A 2.4 GHz whip antenna, 5 mm in diameter and 46 mm long, must stand upright on a multicopter's arm, a level square tube 15 mm wide, without any new hole in the tube. Its thin lead (1.4 mm) leaves sideways 7 mm above the tube's top. Towards the hub a rubber grommet on the tube's top ends 6.6 mm from the antenna's axis; outwards the top is free. The holder must not screen the antenna, sees vibration and dry outdoor air, and is needed once a year.

With no drilling allowed, the holder sits astride the tube like a saddle. Its 2 mm cheeks reach 8 mm down the sides with 0.2 mm of play each, so it can't twist. The 3 mm roof runs 14.5 mm outwards from the antenna but only 5.5 mm inwards, which clears the grommet by 1.1 mm. The longer side leaves room for a cable tie round holder and tube.

A 10 mm boss, 14 mm high, takes the antenna in a 5.2 mm bore 11 mm deep, where it is glued. A countersink guides it in. The lead leaves at its own height through a slot 3 mm wide that runs out through the boss's top, so that the lead slides down with the antenna. With a closed side hole the antenna couldn't go in with its lead on: the bore leaves 0.1 mm all round, and the lead is 1.4 mm thick. Under the slot the boss stays a closed ring, 2.5 mm high above the roof.

The material has to pass radio waves, so metal is out. PA12 printed from powder makes saddle, boss and slot in one piece without a tool, which suits a single part.

CAD program (build123d, mm):

```python
"""Whip holder."""

from build123d import *

ARM = 15
WHIP_D = 5
WHIP_HOLDER = (20, 19.4, 3)
WHIP_BOSS = (10, 14)
ON_FLOOR = (Align.CENTER, Align.CENTER, Align.MIN)

length, width, roof = WHIP_HOLDER
with BuildPart() as holder:
    with BuildSketch(Plane.YZ.offset(-WHIP_BOSS[0] / 2 - 0.5)) as saddle:
        with Locations((0, roof)):
            Rectangle(width, roof + 8, align=(Align.CENTER, Align.MAX))
        fillet(saddle.vertices().group_by(Axis.Y)[-1], 2)
        Rectangle(ARM + 0.4, ARM, align=(Align.CENTER, Align.MAX), mode=Mode.SUBTRACT)
    extrude(amount=length)
    Cylinder(WHIP_BOSS[0] / 2, WHIP_BOSS[1], align=ON_FLOOR)
    with Locations((0, 0, WHIP_BOSS[1])):
        CounterSinkHole(WHIP_D / 2 + 0.1, WHIP_D / 2 + 0.6, WHIP_BOSS[1] - roof, 90)
    with BuildSketch(Plane.XZ):  # the aerial's lead slides down this slot, open at the boss's top
        with Locations((0, WHIP_BOSS[1])):
            SlotCenterToCenter(2 * (WHIP_BOSS[1] - roof - 4), 3, rotation=90)
    extrude(amount=WHIP_BOSS[0], mode=Mode.SUBTRACT)

result = holder.part
```
